A small robot arm turns on a ball bearing that stands above its base on four posts. This part holds the bearing's fixed outer race. One lies under the bearing and one over it, and both are to be the same. The datum is the bearing's axis.

- Bearing: 75 × 95 × 10 mm; the outer race covers diameters 89 to 95, and the turning inner race ends at 81.
- Posts: M4 threads on a 100 mm circle, at 45° to the forward direction and every 90° from there.
- A turning disc lies in the part's own plane, 79 mm across, with a tab that reaches a radius of 41 mm.
- A small servo's flat wall stands 58 mm in front of the axis.
- Load: up to 2.45 N m of tilting moment, at which the arm's shoulder servo stalls, and about 10 N of weight.
- Dry classroom; 4,000 a year.

A flat ring is enough, since the bearing supplies the height between the two. I cut it from 1.5 mm 5052 by laser, which needs no tool of its own.

The 84 mm bore covers the full 3 mm width of the outer race. It leaves 1.5 mm round the inner race, 2.5 mm round the disc and 1 mm at the disc's tab.

The outside is an octagon, 114 mm across flats, with one flat facing forward, 1 mm short of the servo. The post holes lie behind the diagonal flats. They are 4.5 mm wide and leave 4.75 mm of metal to the edge. The M4 screws stand 0.5 mm clear of the outer race, so the bearing can find its own centre before they are tightened.

The load on them is small: it is greatest when the arm points over one screw, and 2.45 N m across the 100 mm to the opposite screw is then 24.5 N.

The model, in OpenSCAD:

```openscad
// Turntable ring.

$fn = 192;

SHEET = 1.5;
M4_HOLE = 4.5;
POST_PCD = 100;
RING_AF = 114;
RING_BORE = 84;
CORNER_R = 1.5;

module on_circle(d, first = 0, count = 4) {
    for (k = [0 : count - 1])
        rotate(first + 360 * k / count)
            translate([d / 2, 0])
                children();
}

module octagon(af) {
    rotate(22.5)
        circle(r = af / 2 / cos(22.5), $fn = 8);
}

linear_extrude(height = SHEET)
    difference() {
        offset(r = CORNER_R)
            offset(delta = -CORNER_R)
                octagon(RING_AF);
        circle(d = RING_BORE);
        on_circle(POST_PCD, 45)
            circle(d = M4_HOLE);
    }
```
